Where a robot's cables enter its forearm from behind, a turning shaft end and a cable clamp have to be covered, so that nothing touches them. The part sits on a flat round face, 238 mm across, with three M5 threads evenly spaced on a 216 mm circle. From that face, the clamp and its bracket reach 39 mm out and up to 97 mm from the centre. A 15 mm cable bundle arcs round from outside and enters along the centre line; seen from behind, it comes from a direction 18° clockwise of one thread. Keep the depth under 100 mm. It hangs indoors, sees only knocks, and is made 1,500 times a year.

A deep, light cover with a cable opening suits a moulding, and 1,500 a year keep a simple tool busy. I choose black ABS with a 3 mm wall, and shape everything so that the tool opens along one line, without slides.

- **Body:** a drum 236 mm across and 88 deep. Its side leans in by 5 mm for draft, and the closed end is rounded with 22 mm.
- **Screws:** three flutes in the side run down to 3 mm seats with 5.5 mm holes. A screwdriver reaches the M5 screws straight from behind, and the heads stay within the outline.
- **Cable opening:** a slot 52 mm wide runs from the centre to the rim, in the bundle's direction. It starts 40 mm above the face and is open to the end, so it also forms in the tool's direction. Below it a closed ring couldn't pass over a bundle that is already laid and clamped, so a gap 20 mm wide, 5 mm more than the bundle, carries the slot down to the face. It's no wider, as it opens the side at the clamp's own level, and as the full 52 mm would cut into the nearest screw's flute. To fit the cap, hold it just over 39 mm off the face, clear of the clamp, slide it in with the slot leading until the bundle stands in the middle, and push it home. It comes off the same way, and the bundle stays where it is.

The gate is on the side wall, so no stub lifts the cap off its seat.

The model, in CadQuery:

```python
"""Cable cap."""

import math
import cadquery as cq

CLEARANCE = {3: 3.4, 4: 4.5, 5: 5.5, 6: 6.6, 8: 9, 10: 11, 12: 13.5, 16: 17.5, 20: 22, 24: 26}


def polar(radius, angle, about=(0, 0)):
    return (about[0] + radius * math.cos(math.radians(angle)), about[1] + radius * math.sin(math.radians(angle)))


CAP_R, CAP_DEPTH, CAP_WALL = 118, 88, 3


def slab(ends, levels):
    """A drafted block round two circles on the x axis, each (x, radius), drawn in by (level, inset)."""
    (u, r), (v, s) = ends
    angle = math.degrees(math.acos((r - s) / (v - u)))
    sections = [
        cq.Workplane("XY", origin=(0, 0, level))
        .moveTo(*polar(r - by, angle, (u, 0)))
        .threePointArc((u - r + by, 0), polar(r - by, -angle, (u, 0)))
        .lineTo(*polar(s - by, -angle, (v, 0)))
        .threePointArc((v + s - by, 0), polar(s - by, angle, (v, 0)))
        .close()
        .val()
        for level, by in levels
    ]
    return cq.Workplane(obj=cq.Solid.makeLoft(sections, True))


def flute_rim(edge):
    """Whether an edge is where the flute on +x breaks out of the drum's side, shoulder or top."""
    c = edge.Center()
    return c.x > 80 and abs(c.y) < 30 and (c.z > 60 or (c.z > 0 and c.x > 109))


def cap_form(wall=0):
    """The cap's outside, or with wall its inside: a drum with three flutes for the screws."""
    form = (
        cq.Workplane("XZ")
        .polyline([(0, -wall), (CAP_R - wall, -wall), (CAP_R - 5 - wall, CAP_DEPTH - wall), (0, CAP_DEPTH - wall)])
        .close()
        .revolve(360, (0, 0, 0), (0, 1, 0))
        .faces(">Z")
        .edges()
        .fillet(22 - wall)
    )
    flute = (
        slab([(108, 9 + wall), (135, 14 + wall)], [(CAP_WALL - 3 * wall, 0.2 * wall), (CAP_DEPTH + 2, -5.5)])
        .faces("<Z")
        .edges()
        .fillet(CAP_WALL / 2)
    )
    # each flute is cut on +x, then the drum turns on to the next
    for _ in range(3):
        form = form.cut(flute)
        if wall:
            form = form.edges().filter(flute_rim).fillet(wall / 2)
        form = form.rotate((0, 0, 0), (0, 0, 1), 120)
    return form


# The screw holes, the cable slot, and below it the gap that lets the cap pass over a laid bundle.
holes = (
    cq.Workplane("XY", origin=(0, 0, -1))
    .polarArray(108, 0, 360, 3)
    .circle(CLEARANCE[5] / 2)
    .extrude(CAP_WALL + 2)
)
slot = slab([(0, 26), (135, 26)], [(40, 0), (CAP_DEPTH + 2, -3)]).rotate((0, 0, 0), (0, 0, 1), 222)
gap = slab([(0, 10), (135, 10)], [(-1, 0), (50, -1)]).rotate((0, 0, 0), (0, 0, 1), 222)

outside, inside = cap_form(), cap_form(CAP_WALL)
result = outside.cut(inside).cut(holes).cut(slot).cut(gap)
```
